Body and latch of an LC fibre plug, 20,000 a year. Positions are behind the front face; the latch is on top.

Adapter (IEC 61754-20): 4.47 mm square body; 3.1 mm nose bore, 3.1 mm deep; latch catch at 8.6 mm, 4.3 mm wide. The latch must go down about 1.4 mm at the catch and return by itself.

Inside: a ferrule flange, hexagonal, 2.35 mm across flats and 2 mm long, rests at 3.7 mm, must not turn and slides back 1.2 mm. Its neck, 1.8 mm thick round the ferrule, reaches forward to 3.1 mm. Its spring, 2.7 mm outside, runs from 5.7 to 12.7 mm and pushes with up to 7 N.

Behind: a closing piece enters the bore with a 3.0 to 3.2 mm shank. It has two side barbs, 3.9 mm across and 1.2 mm wide, with rear faces at 14 mm. Its collar starts at 20.8 mm. Its trigger, underside 7.7 mm above the axis, reaches forward to 13.7 mm and presses the latch down with up to 5 N.

The 4.47 mm square, round a bore that widens from 3.0 to 3.26 mm, leaves walls of 0.7 to 0.6 mm, and the latch has to bend by 2 to 3% each time. I mould both as one piece in acetal, which fills the wall and bears that strain; latch life is to be tested.

A 0.6 mm cross wall separates the nose from a hexagon seat with 0.2 mm play, which stops the flange and keeps it from turning.

The latch is 2.3 mm wide and springs from a rounded root near the front. It thins from 0.9 to 0.7 mm, so the bend spreads along it. Ramped ears widen it to 4.3 mm and end at the 8.6 mm catch. The tip rises to 7.4 mm, just under the trigger.

Two side windows, 1.4 mm wide, take the barbs. The tube stays closed all round before and behind them, which keeps the thin walls together.

The part in CadQuery (millimetres):

```python
"""LC housing: z runs back from the front face, the latch is on +y."""

from math import radians, tan
import cadquery as cq

BORE_DRAFT = 0.5
BORE_SLOPE = tan(radians(BORE_DRAFT))
BREAK = 0.2
PLAY = 0.2
OVERTRAVEL = 0.3  # a barb goes so far past its catch before its piece seats
LC_SIDE, LC_ROUND, LC_L = 4.47, 0.4, 20.5
LC_NOSE_D, LC_NOSE_DEPTH, LC_CROSS_HOLE = 3.1, 3.1, 2
LC_CATCH_Z, LC_EARS_W, LC_EARS_L, LC_EARS_RAMP = 8.6, 4.3, 3, 1.6
LEVER_W, LEVER_ROOT_T, LEVER_T, LEVER_Z, LEVER_ROOT, LEVER_END, LEVER_GAP = 2.3, 0.9, 0.7, 0.8, 2, 14.5, 0.5
LEVER_ANGLE = 7
EARS_ANGLE = 16
FINGER_ANGLE = 23
FINGER_T = 0.9
LEVER_Y = LC_SIDE / 2 + LEVER_GAP
LC_FLANGE_Z = 3.7
LC_FLANGE_L = 2
LC_HEX = 2.35
LC_BORE = 3
LC_SPRING = {"wire": 0.4, "outer": 2.7, "active_coils": 9, "free_length": 9.2, "fitted_length": 7}  # 5.5 N mated
LC_SPRING_Z = LC_FLANGE_Z + LC_FLANGE_L
LC_SPRING_END = LC_SPRING_Z + LC_SPRING["fitted_length"]
LC_BARB_END = 14
LC_BARB_W = 1.2


def turned(*profile):
    """A round piece from its (diameter, z) corners."""
    return cq.Workplane("XZ").polyline([(d / 2, z) for d, z in profile]).close().revolve(360, (0, 0), (0, 1))


def nose_core(diameter, depth, hole, wall_end):
    """The room for the adapter's sleeve, and the ferrule's hole in the cross wall."""
    return turned((0, 0), (diameter, 0), (diameter - 2 * depth * BORE_SLOPE, depth), (hole, depth), (hole, wall_end), (0, wall_end))


def lc_cores():
    """The housing's two rooms: the nose, and the hexagon seat with the bore behind it."""
    seat = (
        cq.Workplane("XY", origin=(0, 0, LC_FLANGE_Z))
        .polygon(6, LC_HEX + PLAY, circumscribed=True)
        .extrude(LC_FLANGE_L)
        .rotate((0, 0, 0), (0, 0, 1), 30)
    )
    bore_end = LC_BORE + 2 * (LC_L - LC_SPRING_Z) * BORE_SLOPE
    bore = turned((0, LC_SPRING_Z), (LC_BORE, LC_SPRING_Z), (bore_end, LC_L), (0, LC_L))
    return nose_core(LC_NOSE_D, LC_NOSE_DEPTH, LC_CROSS_HOLE, LC_FLANGE_Z), seat.union(bore)


top, ears_z = LC_SIDE / 2, LC_CATCH_Z - LC_EARS_L
ears = LEVER_Y + (ears_z - LEVER_ROOT) * tan(radians(LEVER_ANGLE))
crest, catch = (ears + run * tan(radians(EARS_ANGLE)) for run in (LC_EARS_RAMP, LC_EARS_L))
pad = catch + (LEVER_END - LC_CATCH_Z) * tan(radians(FINGER_ANGLE))

housing = (
    cq.Workplane("XY")
    .box(LC_SIDE, LC_SIDE, LC_L, centered=(True, True, False))
    .edges("|Z").fillet(LC_ROUND)
    .faces("<Z").edges().chamfer(BREAK)
)

# The latch lever tapers from a rounded root, so that it bends evenly; its ears are ramps, and catch in the adapter
lever = (
    cq.Workplane("YZ", origin=(-LEVER_W / 2, 0, 0))
    .polyline([
        (top, LEVER_Z), (LEVER_Y + LEVER_ROOT_T / 2, LEVER_Z + BREAK), (LEVER_Y + LEVER_ROOT_T, LEVER_ROOT),
        (ears + (LEVER_ROOT_T + LEVER_T) / 2, ears_z), (catch + LEVER_T, LC_CATCH_Z), (pad + FINGER_T, LEVER_END),
        (pad, LEVER_END), (catch, LC_CATCH_Z), (ears, ears_z), (LEVER_Y, LEVER_ROOT), (top, LEVER_ROOT),
    ])
    .close()
    .extrude(LEVER_W)
    .edges(cq.selectors.NearestToPointSelector((0, LEVER_Y, LEVER_ROOT)))
    .fillet(LEVER_GAP - 0.1)
)
lever_ears = (
    cq.Workplane("YZ", origin=(-LC_EARS_W / 2, 0, 0))
    .polyline([
        (ears, ears_z), (ears + BREAK, ears_z), (crest + LEVER_T, ears_z + LC_EARS_RAMP),
        (catch + LEVER_T, LC_CATCH_Z), (catch, LC_CATCH_Z),
    ])
    .close()
    .extrude(LC_EARS_W)
)
housing = housing.union(lever).union(lever_ears)

for core in lc_cores():
    housing = housing.cut(core)

# Windows for the back's barbs; the tube is closed all round before and behind them
windows = (
    cq.Workplane("XY", origin=(0, 0, LC_SPRING_END - OVERTRAVEL))
    .box(LC_SIDE, LC_BARB_W + PLAY, LC_BARB_END - LC_SPRING_END + OVERTRAVEL, centered=(True, True, False))
)
result = housing.cut(windows)
```
